A drone's liquid tank, with batteries and pump on it, weighs about 16 kg full and rests on its four legs through four of these supports. The leg is an 18 mm tube that leans 19° from vertical, with its top toward the tank. Take as datum the point on the leg's axis level with the tank's seat. The seat is flat and faces down, with an M6 thread 28.4 mm inboard. It lies in a pocket 30 mm wide that ends 13 mm beyond the thread. A 3.4 mm hole crosses the leg fore and aft, 13 mm down the leg from the datum. A landing at three times gravity puts 118 N on each support, and the joint to the leg must have no play. Spills and spray reach it; 8,000 are needed a year.

The piece turns a load beside the leg into a grip on the leg: 118 N × 28.4 mm = 3.4 N m. Glass-filled nylon resists the spills, and moulding along the leg's direction forms the collar and the slanted flange in one shot.

The flange is 4 mm thick and 24 mm wide, which fits the pocket. At the collar's edge the lever is about 16 mm, so bending is 1,940 / 64 = 30 MPa before counting the two gussets below it.

A plain moulded bore would leave play, so the seat is bored to 18.05 mm and the collar is slit from end to end. Ears 4.5 mm thick stand beside a 3 mm slit, and two M3 screws draw them together, 10 mm apart along the leg. The collar is 24 mm across, thin enough to close on the tube.

A third M3 screw passes through the leg's hole. It sets the height at assembly and backs up the clamp's friction. Ribs on both sides give its head and nut flat seats.

The part in FreeCAD (millimetres):

```python
"""Tank bracket. A clamp that is slit from end to end, with two screws through its ears; the cross screw sets its height.
The origin is the datum on the leg's axis. The leg is drawn along z and +x points away from the tank, so that level planes lean by 19 degrees here."""

import math
import FreeCAD as App
import Part
from FreeCAD import Vector

M3_CLEAR = 3.4
M6_CLEAR = 6.6
DRAFT = 1
LEG_D = 18
LEG_LEAN = 19
LEG_BORE = LEG_D + 0.05
CLAMP_SLIT, CLAMP_EAR_T, CLAMP_EAR_X, CLAMP_EAR_END = 3, 4.5, 15, 18.5
SKID_X = 240
SKID_Z = 16
BRACKET_Z, BRACKET_T, BRACKET_BOLT, TANK_SCREW_X = 256, 4, 13, 129
BRACKET_DEPTH, BRACKET_PINCH = 26, (4.5, 14.5)
UP = Vector(0, 0, 1)


def cos(a): return math.cos(math.radians(a))


def tan(a): return math.tan(math.radians(a))


def rect(x0, x1, y0, y1, z, radius=0):
    """A level rectangle as a wire, with rounded corners if a radius is given."""
    if not radius:
        return ring([(x0, y0, z), (x1, y0, z), (x1, y1, z), (x0, y1, z)])
    r = radius
    corners = [(x1 - r, y1 - r, 0), (x0 + r, y1 - r, 90), (x0 + r, y0 + r, 180), (x1 - r, y0 + r, 270)]
    arcs = [Part.makeCircle(r, Vector(x, y, z), UP, a, a + 90) for x, y, a in corners]
    edges = []
    for arc, following in zip(arcs, arcs[1:] + arcs[:1]):
        start = arc.valueAt(arc.LastParameter)
        end = following.valueAt(following.FirstParameter)
        edges += [arc, Part.makeLine(start, end)]
    return Part.Wire(edges)


def slab(x0, x1, y0, y1, z, depth, draft=0, radius=0):
    """Extrudes a rectangle from height z, to the side that the depth's sign gives; the draft narrows it."""
    t = abs(depth) * tan(draft)
    return Part.makeLoft([
        rect(x0, x1, y0, y1, z, radius),
        rect(x0 + t, x1 - t, y0 + t, y1 - t, z + depth, radius - t if radius else 0),
    ], True, True)


def ring(points):
    return Part.makePolygon([Vector(*p) for p in points + points[:1]])


def facets(*rings):
    """A solid with straight sides through closed rings of points."""
    return Part.makeLoft([ring(r) for r in rings], True, True)


def leg_x(z):
    return SKID_X - (z - SKID_Z) * tan(LEG_LEAN)


FLAT = App.Placement(Vector(0, 0, 0), App.Rotation(Vector(0, 1, 0), LEG_LEAN))
FITTING_HALF = 12.5              # to the seats of a cross screw's head and nut


def under_flat(thick, gap=0):
    """The space under the level plane FLAT, from a gap below it."""
    box = Part.makeBox(160, 160, thick, Vector(-80, -80, -gap - thick))
    return box.transformed(FLAT.toMatrix())


def clamp_seat(z, length):
    """A clamp's bored seat, from its mouth inward, with the lead-in that the mould leaves."""
    r = LEG_BORE / 2 - 0.45
    mouth = Part.makeCone(LEG_BORE / 2 + 0.5, r + length * tan(0.52), 0.8, Vector(0, 0, z))
    bore = Part.makeCylinder(LEG_BORE / 2, length, Vector(0, 0, z))
    return bore.fuse(mouth)


def clamp_slit(z, length):
    """The slit from a clamp's bore out between its ears."""
    return slab(0, CLAMP_EAR_END + 3, -CLAMP_SLIT / 2, CLAMP_SLIT / 2, z, length, DRAFT)


def clamp_ears(z, length):
    """Two ears that run from the mouth up to a flange, in one block until they are slit."""
    return slab(LEG_D / 2 - 1, CLAMP_EAR_END, -CLAMP_HALF_W, CLAMP_HALF_W, z, length, -DRAFT)


def pinch_hole(z):
    """Where a clamp screw crosses the slit."""
    return Part.makeCylinder(M3_CLEAR / 2, 16, Vector(CLAMP_EAR_X, -8, z), Vector(0, 1, 0))


CLAMP_HALF_W = CLAMP_SLIT / 2 + CLAMP_EAR_T
BRACKET_SEAT_L = BRACKET_DEPTH + 5


def flange(x0, x1, y0, y1, thick, draft, radius):
    """A plate under the level plane FLAT, whose edges run along the leg."""
    plate = slab(x0 * cos(LEG_LEAN), x1 * cos(LEG_LEAN), y0, y1, 20, -45, draft, radius)
    return plate.common(under_flat(thick))


def leg_collar(d, depth, draft):
    """A tube round the leg under a flange, with a rib on each side for the cross screw."""
    length = depth + 6
    tube = Part.makeCone(d / 2, d / 2 + length * tan(draft), length, Vector(0, 0, -depth))
    rib = slab(-3.8, 3.8, -FITTING_HALF + 0.2, FITTING_HALF - 0.2, -depth, length, -draft)
    return tube.fuse(rib).common(under_flat(80))


BRACKET_REACH = TANK_SCREW_X - leg_x(BRACKET_Z)

plate = flange(BRACKET_REACH - 9, 0, -12, 12, BRACKET_T, DRAFT, 3)
collar = leg_collar(24, BRACKET_DEPTH, DRAFT)
ribs = []
for s in (1, -1):
    rib = facets(*[[(x, s * (9.3 + side * (1.4 + z * tan(DRAFT))), z)
                    for x, z in ((-5, 14), (-33, 14), (-32, 7), (-5, -18))] for side in (-1, 1)])
    ribs.append(rib.common(under_flat(80, 1)))
ears = clamp_ears(-BRACKET_DEPTH, BRACKET_DEPTH).common(under_flat(80))
part = collar.multiFuse([plate, ears] + ribs).removeSplitter()

part = part.cut(clamp_seat(-BRACKET_DEPTH, BRACKET_SEAT_L))
part = part.cut(clamp_slit(-BRACKET_DEPTH, BRACKET_DEPTH))
part = part.cut(Part.makeCylinder(M3_CLEAR / 2, 40, Vector(0, -20, -BRACKET_BOLT), Vector(0, 1, 0)))
for along in BRACKET_PINCH:
    part = part.cut(pinch_hole(-BRACKET_DEPTH + along))
part = part.cut(Part.makeCylinder(M6_CLEAR / 2, BRACKET_T + 0.1, FLAT.multVec(Vector(BRACKET_REACH, 0, 0)),
                                  FLAT.Rotation.multVec(Vector(0, 0, -1))))

result = part.removeSplitter()
Part.show(result)
```
